One carrier for a lifter's vacuum parts and electrics, about 6 kg, wired on the bench and slid into a cabinet through its open front (-x). Datum: x = 0 is 86 mm behind that front, y = 0 midway across the cabinet, z = 0 on four 12 mm square posts at x = -60 and 50, y = ±98.5. The posts' tops slope down 10° toward the front, from z = 0 at the back edge to -2.1 at the front edge. The front posts have M5 threads in their front faces at z = -12. Inside, the cabinet is 224 wide, x -86 to 122, roof at z = 235. Two batteries lie below the carrier, the upper one's top at z = -9; they come out forward between the posts.

- Pumps: M4 at x = 8 ± 35, y = ±30 ± 18.
- Fuses, contactor: M4 at x = -59, y = 28 ± 18 and -37 ± 18.
- Two tanks behind: M6 at y = ±54 ± 35, z = 12 and 206; 22 mm bosses pass forward at y/z ±30/111 and ±84/72.
- Drivers, one each side: M4 at x = 2 ± 26, z = 170 ± 22.
- Board: spacers, 4.2 holes, y = ±67, z = 169 ± 38; y = 0, z = 169 ± 24.
- 32 mm filter bowls, removed downward: x = -15, y = ±84.
- Hose bushings, 11.5 holes: x = -46, y = ±96.

200 a year.

Everything mounts on a floor, a back or two sides. One 2 mm sheet, laser-cut and bent, gives them all in fixed relation, with all holes but the board's cut in the flat. The steel is DC01, which bends well, and it is zinc plated.

The shelf is 218 mm wide, 3 mm clear of the cabinet on each side. The back wall rises from it to z = 214. Its upper part folds forward into two wings for the drivers. They stand 3 mm further in than the shelf's edges, so that the screw heads outside them clear the cabinet. Small reliefs at z = 126 to 130 let the wings bend while the wall below stays flat.

Two tabs bend down at the front and lie against the posts, so two M5 screws from the open side hold the whole unit. Holes of 40 mm under the filters let the 32 mm bowls out downward; 24 mm holes clear the tank bosses.

The part in CadQuery (millimetres):

```python
"""Chassis. Shelf, back wall, two wings and two tabs of one sheet; origin under the shelf, at the brief's datum."""

import cadquery as cq

CLEAR = {3: 3.4, 4: 4.5, 5: 5.5, 6: 6.6, 8: 9, 10: 11}
GROMMET_D = 11.5
BATTERY, BATTERY_FRONT = (77, 181, 167), -62
FOAM_GAP = 4
BAR_X = BATTERY_FRONT - FOAM_GAP
SHELF_Z, SHEET_T = 474, 2
PILLAR = 12
PILLAR_Y = BATTERY[1] / 2 + 2 + PILLAR / 2
CHASSIS_FRONT, CHASSIS_BACK, CHASSIS_HALF, CHASSIS_TOP = BAR_X + SHEET_T, 62, 109, 688
TAB_Y, TAB_FOOT, TAB_BOLT_Z = PILLAR_Y - PILLAR / 2, SHELF_Z - 20, SHELF_Z - 12
WING_FRONT, WING_HALF, WING_Z = -36, 106, 604
TANK_D = 50
TANK_Y = 54
TANK_Z = 480
TANK_TOP = 686
TANK_END_T = 12
TANK_LAND = 3
TANK_BOLTS = 70
TANK_X = CHASSIS_BACK + SHEET_T + TANK_LAND + TANK_D / 2
TANK_BOSS_D = 22
TANK_BOSS_L = 12
BOSS_X = TANK_X - TANK_D / 2 - TANK_BOSS_L
PUMP_Y, CHECK_Z, LANE_Y, LANE_Z = 30, 585, 84, 546
TANK_PORTS = [(PUMP_Y, CHECK_Z), (LANE_Y, LANE_Z)]
PUMP_X = 8
PUMP_FEET = (70, 36)
SOLENOID_SIZE = (40, 24, 34)
NIPPLE_L = 6
FILTER_SIZE = (36, 32, 24)
BOWL_D = 32
TEE_LEG = 13
SOLENOID_X = BOSS_X - NIPPLE_L - SOLENOID_SIZE[0] / 2
FILTER_X = SOLENOID_X - SOLENOID_SIZE[0] / 2 - NIPPLE_L - FILTER_SIZE[0] / 2
BOWL_HOLE = BOWL_D + 8  # with the upper battery out, each filter's bowl is drained and drawn off through the shelf
DROP_X, DROP_Y = FILTER_X - FILTER_SIZE[0] / 2 - TEE_LEG, 96
FUSES_AT = (-59, 28)
CONTACTOR_AT = (-59, -37)
MODULE_BOLTS = 36
DRIVER_X = 2
DRIVER_Z = 644
DRIVER_BOLTS = (52, 44)
BOARD_Z = 643
BOARD_BOLTS = (134, 76)
BOARD_PROP = 24
STANDOFF_D = 4.2
BOTH = (-1, 1)


def grid(size, centre=(0, 0)):
    return [(centre[0] + i * size[0] / 2, centre[1] + j * size[1] / 2) for i in BOTH for j in BOTH]


DROPS = [(DROP_X, side * DROP_Y) for side in BOTH]
TANK_TAPS = [(side * TANK_BOLTS / 2, TANK_END_T / 2) for side in BOTH]
MOUNTS = [p for side in BOTH for p in grid(PUMP_FEET, (PUMP_X, side * PUMP_Y))]
TANK_SCREWS = [(side * TANK_Y + y, z + high) for side in BOTH for z in (TANK_Z, TANK_TOP - TANK_END_T) for y, high in TANK_TAPS]
MODULE_HOLES = [(x, y + side * MODULE_BOLTS / 2) for x, y in (FUSES_AT, CONTACTOR_AT) for side in BOTH]
BOARD_SCREWS = grid(BOARD_BOLTS) + [(0, side * BOARD_PROP) for side in BOTH]
BOARD_HOLES = [(y, BOARD_Z + z) for y, z in BOARD_SCREWS]
DRIVER_HOLES = grid(DRIVER_BOLTS, (DRIVER_X, DRIVER_Z))
SHELF_CUTS = [(CLEAR[4], MOUNTS + MODULE_HOLES), (GROMMET_D, DROPS), (BOWL_HOLE, [(FILTER_X, side * LANE_Y) for side in BOTH])]
WALL_CUTS = [(TANK_BOSS_D + 2, [(side * y, z) for side in BOTH for y, z in TANK_PORTS]), (CLEAR[6], TANK_SCREWS)]
WING_CUTS = [(CLEAR[4], DRIVER_HOLES)]
RELIEF_Y, RELIEF_H = WING_HALF - 3 * SHEET_T, 4

t, back, half, top = SHEET_T, CHASSIS_BACK, WING_HALF, CHASSIS_TOP - SHELF_Z
wing_z = WING_Z - SHELF_Z

# shelf and back wall
part = (
    cq.Workplane("XZ")
    .moveTo(CHASSIS_FRONT, 0)
    .lineTo(back - t, 0)
    .radiusArc((back + t, 2 * t), -2 * t)
    .lineTo(back + t, wing_z)
    .lineTo(back, wing_z)
    .lineTo(back, 2 * t)
    .radiusArc((back - t, t), t)
    .lineTo(CHASSIS_FRONT, t)
    .close()
    .extrude(CHASSIS_HALF, both=True)
)

# bend reliefs under the wings
reliefs = (
    cq.Workplane("YZ", origin=(back, 0, wing_z - RELIEF_H / 2))
    .pushPoints([(side * (RELIEF_Y + CHASSIS_HALF) / 2, 0) for side in BOTH])
    .rect(CHASSIS_HALF - RELIEF_Y, RELIEF_H)
    .extrude(t)
)
part = part.cut(reliefs)

# wings
wings = (
    cq.Workplane("XY", origin=(0, 0, wing_z))
    .moveTo(WING_FRONT, -half)
    .lineTo(back - t, -half)
    .radiusArc((back + t, 2 * t - half), -2 * t)
    .lineTo(back + t, half - 2 * t)
    .radiusArc((back - t, half), -2 * t)
    .lineTo(WING_FRONT, half)
    .lineTo(WING_FRONT, half - t)
    .lineTo(back - t, half - t)
    .radiusArc((back, half - 2 * t), t)
    .lineTo(back, 2 * t - half)
    .radiusArc((back - t, t - half), t)
    .lineTo(WING_FRONT, t - half)
    .close()
    .extrude(top - wing_z)
)
part = part.union(wings)

# tabs
for side in BOTH:
    tab = (
        cq.Workplane("XZ", origin=(0, side * (TAB_Y + CHASSIS_HALF) / 2, 0))
        .moveTo(BAR_X - t, TAB_FOOT - SHELF_Z)
        .lineTo(BAR_X - t, -t)
        .radiusArc((CHASSIS_FRONT, t), 2 * t)
        .lineTo(CHASSIS_FRONT, 0)
        .radiusArc((BAR_X, -t), -t)
        .lineTo(BAR_X, TAB_FOOT - SHELF_Z)
        .close()
        .extrude((CHASSIS_HALF - TAB_Y) / 2, both=True)
    )
    part = part.union(tab)

tab_holes = (
    cq.Workplane("YZ", origin=(BAR_X - t, 0, -SHELF_Z))
    .pushPoints([(side * PILLAR_Y, TAB_BOLT_Z) for side in BOTH])
    .circle(CLEAR[5] / 2)
    .extrude(t)
)
part = part.cut(tab_holes)

# holes in shelf, wall and wings
for d, points in SHELF_CUTS:
    part = part.cut(cq.Workplane("XY").pushPoints(points).circle(d / 2).extrude(t))
for d, points in WALL_CUTS + [(STANDOFF_D, BOARD_HOLES)]:
    part = part.cut(cq.Workplane("YZ", origin=(back, 0, -SHELF_Z)).pushPoints(points).circle(d / 2).extrude(t))
for d, points in WING_CUTS:
    part = part.cut(cq.Workplane("XZ", origin=(0, half, -SHELF_Z)).pushPoints(points).circle(d / 2).extrude(2 * half))

result = part
```
